Turning a handwheel raises the spindle of a wood drilling machine. A shaft carries the turn from the wheel to a bevel pinion inside a steel box.

Distances run rearward from the rear face of the front bearing:

- Front bearing: bore 15 mm, from -9 to 0.
- Pinion: bore 15 mm, from -36 to -9, with a 4 mm cross hole at -16. Another gear turns just ahead of it.
- Box wall: a 24 mm hole, from 257 to 261.
- Rear bearing: bore 15 mm, from 261 to 281, with its own grub screw.
- Handwheel hub: bore 15 mm, from 288 to 327, with a 4 mm cross hole at 296.

The shaft must not shift endwise between the bearings. The hand pushes with up to 100 N on a crank 58 mm off the axis, about 369 mm from the datum. Dusty, indoor use, turned by hand only. Needed: 300 a year.

Endwise location decides the shape. The shaft is 20 mm thick between the bearings and 15 mm at both ends, so its two shoulders, 261 mm apart, rest against the inner rings. No circlips or spacers are needed, and the thick part still clears the 24 mm hole in the wall.

It is turned from 20 mm free-cutting steel, 11SMnPb30, and blackened. The ends are 14.98 mm, to slide into the bearings and hubs. Two 4 mm cross holes take spring pins, which carry the torque of 100 × 0.058 = 5.8 Nm without keyways.

The weakest place is the hole under the handwheel. The bending there is 100 × 73 = 7,300 Nmm on about 181 mm³, or 40 MPa, which this steel carries easily. The front end stops 1 mm inside the pinion, clear of the other gear, and the rear end 1 mm inside the wheel's hub. Both ends are chamfered for assembly.

The part in CadQuery (millimetres):

```python
"""Wheel shaft. z runs rearward along its axis, from an origin 67 mm ahead of the front bearing's rear face"""

import cadquery as cq

KNEE_BACK = 765
SCREW_Y = 437
PINION_BACK = 58
PINION_PIN = 51
SHAFT_D = 15
WHEEL_Y = 820
WHEEL_PIN = -20

r, collar, step, end = SHAFT_D / 2 - 0.01, PINION_BACK + 9, KNEE_BACK - SCREW_Y, WHEEL_Y + 10 - SCREW_Y
shaft = (
    cq.Workplane("XZ")
    .polyline([(0, 32), (r - 1, 32), (r, 33), (r, collar), (10, collar), (10, step), (r, step), (r, end - 1), (r - 1, end), (0, end)])
    .close()
    .revolve(360, (0, 0, 0), (0, 1, 0))
)
holes = (
    cq.Workplane("XZ")
    .pushPoints([(0, z) for z in (PINION_PIN, WHEEL_Y + WHEEL_PIN - SCREW_Y)])
    .circle(4 / 2)
    .extrude(10, both=True)
)

result = shaft.cut(holes)
```
